Bottom roller for a rubber track, carrying a 4.3 t machine. Datum: the roller's axis and middle.

- The belt has two running rails, out to 65 mm each side of the middle, 60 mm below the axis.
- Between them stand guide lugs, 26 mm high, reaching 33 mm from the middle at the foot and 28 mm at the tip.
- A coil spring of 105 mm diameter runs lengthwise above, its centre 92 mm over the axis. It must stay clear.
- Two tapered bearings, 55 mm outside and 20 mm wide, have their inner ends 37.5 mm from the middle. The axle between them is 36 mm thick.
- A 62 x 7 mm shaft seal closes each face.
- The beam's walls are 148 mm apart inside; the axle seats on them leave 136 mm free for the roller.
- Load: 21 kN, possibly on one rail. Grit and water are constant.
- Quantity: 1,440 a year.

Grit wears the treads while the bearings need accurate seats, so I turn the roller from heavy C45 tube, induction harden the treads, then grind the cup seats.

It is 120 mm in diameter and 130 mm wide. A waist 68 mm wide and 60 mm in diameter straddles the guide lugs, with about 4 mm at each side, as the bevel clears their wide feet, and 4 mm over their tips. A 15 mm bevel on each tread's inner edge lets the spring pass with over 4 mm to spare. With square edges the two would collide.

The cups sit 37.5 to 57.5 mm from the middle, inside the thick ends that carry bevel and tread, so the thin waist hardly bends. Their seats are 54.975 mm, an interference fit because the outer rings turn. The 48 mm bore clears the axle's collar and leaves a shoulder behind each cup. Each face is bored for its seal, with a lead-in.

The model, in CadQuery:

```python
"""Roller. Runs on the belt's rails, astride its guide lugs; the recoil spring passes between its cones."""

import cadquery as cq

LEAD_IN = 1
BEAM_IN = 74
ROLLER_D, ROLLER_W, ROLLER_EDGE, ROLLER_BORE, WAIST_D, WAIST_W, WAIST_EDGE = 120, 130, 1, 48, 60, 68, 15
TAPER_BORE = 30
TAPER_D = 55
TAPER_W = 20
TAPER_SPARE = 0.05
CUP_SEAT_D = TAPER_D - 0.025  # N7, as the cups turn; the foil shims under a cone that set the end play are left out
SEAL_RING = (TAPER_BORE, 35, 16)
SHAFT_SEAL = (62, 7)
AXLE_SHIM = (17, SEAL_RING[1], 1)
AXLE_HALF = BEAM_IN - AXLE_SHIM[2] / 2
COLLAR_HALF = AXLE_HALF - SEAL_RING[2] - TAPER_W


def mirrored(corners):
    """Corners (radius, z) above z = 0, completed by their mirror images below."""
    return [*corners, *[(r, -z) for r, z in corners[::-1]]]


def seat_corners(d, floor, mouth):
    """Corners (radius, z) of a seat, from its floor out to its lead-in."""
    return [(d / 2, floor), (d / 2, mouth - LEAD_IN), (d / 2 + LEAD_IN, mouth)]


CUP_FLOOR, SEAL_FLOOR = COLLAR_HALF - TAPER_SPARE, ROLLER_W / 2 - SHAFT_SEAL[1]

r, half = ROLLER_D / 2, ROLLER_W / 2
upper = [(ROLLER_BORE / 2, CUP_FLOOR), *seat_corners(CUP_SEAT_D, CUP_FLOOR, SEAL_FLOOR), *seat_corners(SHAFT_SEAL[0], SEAL_FLOOR, half),
         (r - ROLLER_EDGE, half), (r, half - ROLLER_EDGE), (r, WAIST_W / 2 + WAIST_EDGE), (r - WAIST_EDGE, WAIST_W / 2), (WAIST_D / 2, WAIST_W / 2)]
roller = cq.Workplane("XZ").polyline(mirrored(upper)).close().revolve(360, (0, 0, 0), (0, 1, 0))

result = roller
```
